This is the inner end wall of a scrubber's slide-in battery. It closes the box, carries the plug-in socket, and is the face that meets the stop when the battery is pushed home.

Datum: the box's outer underside and its centreline. The box is a trough of 2 mm steel, 432 mm wide outside, with 3 mm radii inside its lower corners. The lid's underside is at 260 mm. The socket's body is 70 × 26 mm, centred at 236 mm, with two M5 screws 100 mm apart. The stop is a bar across the full width that touches the lowest 29 mm.

Inside, 49 kg of cells lean on the wall through two foam pads. Each is 70 mm wide and reaches from 22 to 194 mm, with its middle 130 mm from the centreline. Count on 1 kN when the machine hits something. 300 a year.

The cells' 1 kN is the load to check. The pads put it on 172 mm of the wall's height: 2.91 N per millimetre from each pad, 84 mm from the nearer side. The top edge is free, so I take a level strip clamped only at its two welded ends. The moment there is 2.91 × 84 × 344/428 = 196 N·mm per millimetre of height, which makes 6 × 196/2² = 294 MPa in 2 mm sheet, above the yield of 235 MPa. So a full hit can leave the wall slightly bowed. It doesn't give way: the strip folds only when its ends and its middle together carry 2 × 235 × 2²/4 = 470 N·mm per millimetre, and the load asks for 2.91 × 84 = 244. The same thickness as the box also makes an easy weld.

The wall is a flat laser-cut plate that sits inside the trough, flush with its end. So the trough's edges and the plate meet the stop bar together, and the weld runs along the corner. Its own corners have 3 mm radii to follow the bends. It ends at 260 mm, right under the lid.

The socket's window is 70.6 × 26.6 mm, 0.3 mm of play all round, and 10.7 mm of metal remains above it. Two 5.5 mm holes take its screws. There are no flanges: the box is welded round the plate, and a flange would take room from the pads.

The part in CadQuery (millimetres):

```python
"""Battery back, drawn where it sits in the machine: the box's underside is at z = 501, its centreline at x = 0, and the wall's outer face at y = 960, looking toward -y."""

import cadquery as cq

SIDES = (1, -1)
CLEAR = {3: 3.4, 4: 4.5, 5: 5.5, 6: 6.6, 8: 9, 10: 11, 12: 13.5}  # ISO 273, medium
BEND = 1.5  # inside radius of a bend, in thicknesses

RAIL_Z = (436, 496)
RUNNER = (40, 4)
RUNNER_Z, GLIDE = RAIL_Z[1] + RUNNER[1], (10, 1)
BATTERY_X, BATTERY_Y, BATTERY_Z = 216, (960, 1355), (RUNNER_Z + GLIDE[1], 763)
BOX_T = 2
DOCKING_Z = 737
DOCKING_SIZE = (70, 26)
DOCKING_GAP = 0.3
PLUG_HOLES = [(s * 50, 0) for s in SIDES]


def plate(width, height, r, z):
    """A rounded plate, one wall thick, centred at height z in the battery's back wall."""
    return (
        cq.Workplane("XZ", origin=(0, BATTERY_Y[0], z))
        .rect(width, height)
        .extrude(-BOX_T)
        .edges("|Y")
        .fillet(r)
    )


back = plate(
    2 * (BATTERY_X - BOX_T),
    BATTERY_Z[1] - BATTERY_Z[0] - 2 * BOX_T,
    BEND * BOX_T,
    sum(BATTERY_Z) / 2,
)

docking = plate(
    DOCKING_SIZE[0] + 2 * DOCKING_GAP,
    DOCKING_SIZE[1] + 2 * DOCKING_GAP,
    3 + DOCKING_GAP,
    DOCKING_Z,
)

result = (
    back.cut(docking)
    .copyWorkplane(cq.Workplane("XZ", origin=(0, BATTERY_Y[0], DOCKING_Z)))
    .pushPoints(PLUG_HOLES)
    .hole(CLEAR[5])
)
```
